- The lower half of a cable robot swings down by 75° on two of these, to let the cable in.
- Datum: the hinge's axis.
- The lug stands on the outer face of a vertical sheet wall, 3 mm thick, 21 mm from the axis. The wall is flat and free from 29 mm above the axis to 30 mm below it, and can be drilled.
- Pivot: a 10 mm shoulder screw in a flanged polymer bush, 12 mm outside and 10 long with its 1 mm flange. Between the hinge block and the screw's head there are 12 mm for lug, flange and play.
- Load: up to 850 N across the axis, when the lower half is let go and its damper catches it.
- Opened by hand a few times a day, in any weather.
- 40 pieces a year.

Twelve millimetres less the bush's flange and some play leave a lug 10 mm thick. It is milled from 6061 bar as one flat outline, then bored 12 mm for the bush, with a 0.5 mm lead-in for pressing it in.

The load acts 21 mm from the wall, so it tries to tip the lug with 850 x 21 = 17.9 N m. The foot is therefore 42 mm high, with two M5 threads 28 mm apart, 11 mm deep, for screws from inside the wall. The screw farther from the tipping edge then carries about 490 N. The threads run above and below the bore without meeting it.

Toward the outside the outline narrows round the bore, leaving 6 mm of metal beyond the bush. Large radii there keep hands and leads from catching. The bush itself sees about 850 / (10 x 10) = 8.5 N/mm².

The model, in CadQuery:

```python
"""Hinge lug.

X points out from the wall and Y up. The hinge's axis runs along Z, at X = HINGE_X and Y = HINGE_Z; the wall's outer face is at X = TRAY_X.
"""

import cadquery as cq

TRAY_X = 179
HINGE_X = 200
HINGE_Z = -166
LUG_T = 10
HINGE_PIN = 10
LUG_SCREWS = (-152, -180)
PITCH = {3: 0.5, 4: 0.7, 5: 0.8, 6: 1, 8: 1.25}


def tap(plane, size, depth, points=((0, 0),)):
    """Blind threads, drilled three pitches deeper."""
    holes = plane.pushPoints(points)
    thread = holes.circle(size / 2).extrude(depth)
    drilled = holes.circle((size - PITCH[size]) / 2).extrude(depth + 3 * PITCH[size])
    return thread.union(drilled)


high, low = LUG_SCREWS[0] + 7, LUG_SCREWS[1] - 7
part = (
    cq.Workplane("XY")
    .polyline([
        (TRAY_X, low),
        (HINGE_X, low),
        (HINGE_X + 12, HINGE_Z - 7),
        (HINGE_X + 12, HINGE_Z + 7),
        (HINGE_X, high),
        (TRAY_X, high),
    ])
    .close()
    .extrude(LUG_T)
)
part = part.edges("|Z").filter(lambda e: abs(e.Center().x - HINGE_X) < 0.01).fillet(5)
part = part.edges("|Z").filter(lambda e: abs(e.Center().x - HINGE_X - 12) < 0.01).fillet(8)
part = (
    part.faces(">Z")
    .workplane(origin=(HINGE_X, HINGE_Z, LUG_T))
    .cskHole(HINGE_PIN + 2, HINGE_PIN + 3, 90)
)
wall = cq.Workplane("YZ", origin=(TRAY_X, 0, LUG_T / 2))
part = part.cut(tap(wall, 5, 11, [(z, 0) for z in LUG_SCREWS]))

result = part
```
